Job: give a bought levelling caster a firm, threaded seat under a welded steel machine frame.

- The caster's top flange is 100 x 100 and 6 thick, with holes for four M8 screws on a square of 82. The screws are 16 long and come from below.
- Above is the flat underside of the frame. Its tubes have walls of only 5, and nothing may poke into them.
- The rear tube is 100 wide; at the front, the plate lies under a tube of 80 and the parts flush beside it.
- The caster pushes up with 4.9 kN at most. When the machine is lifted, the caster hangs from the screws.
- No more than 130 square and 20 thick.
- Four to a machine, 600 a year.

The tube's 5 mm wall is too thin for a good M8 thread, so the plate has to supply it. I use S235, 12 thick, which welds to the frame and gives 1.5 diameters of thread.

The screw is 16 long and passes a flange of 6, so 10 mm sits in the thread and its tip stops 2 mm below the frame. The holes can therefore be tapped right through, which is quicker and leaves no chips in a blind end.

The upward load passes through flat steel in compression; the screws only locate the caster and carry its weight when the machine hangs.

The outline is 110 × 106 with corners of 6. That covers the caster's flange with 3 to 5 mm to spare, and stands 3 mm proud of the rear tube on each side for a weld. Laser cutting and four tapped holes are all the work.

The part in FreeCAD (millimetres):

```python
"""Caster plate."""

import FreeCAD as App
import Part
from FreeCAD import Vector

CASTER_PLATE = 12
CASTER_HOLES = 82
M = 8


def corners(x, y, centre=(0, 0)):
    return [(centre[0] + a * x, centre[1] + b * y) for a in (-1, 1) for b in (-1, 1)]


size = (110, 106, CASTER_PLATE)
radius = 6

plate = Part.makeBox(*size, Vector(-size[0] / 2, -size[1] / 2, 0))
plate = plate.makeFillet(radius, [e for e in plate.Edges if e.BoundBox.ZLength > size[2] / 2])

holes = [
    Part.makeCylinder(M / 2, CASTER_PLATE + 2, Vector(x, y, -1))
    for x, y in corners(CASTER_HOLES / 2, CASTER_HOLES / 2)
]

result = plate.cut(holes)
Part.show(result)
```
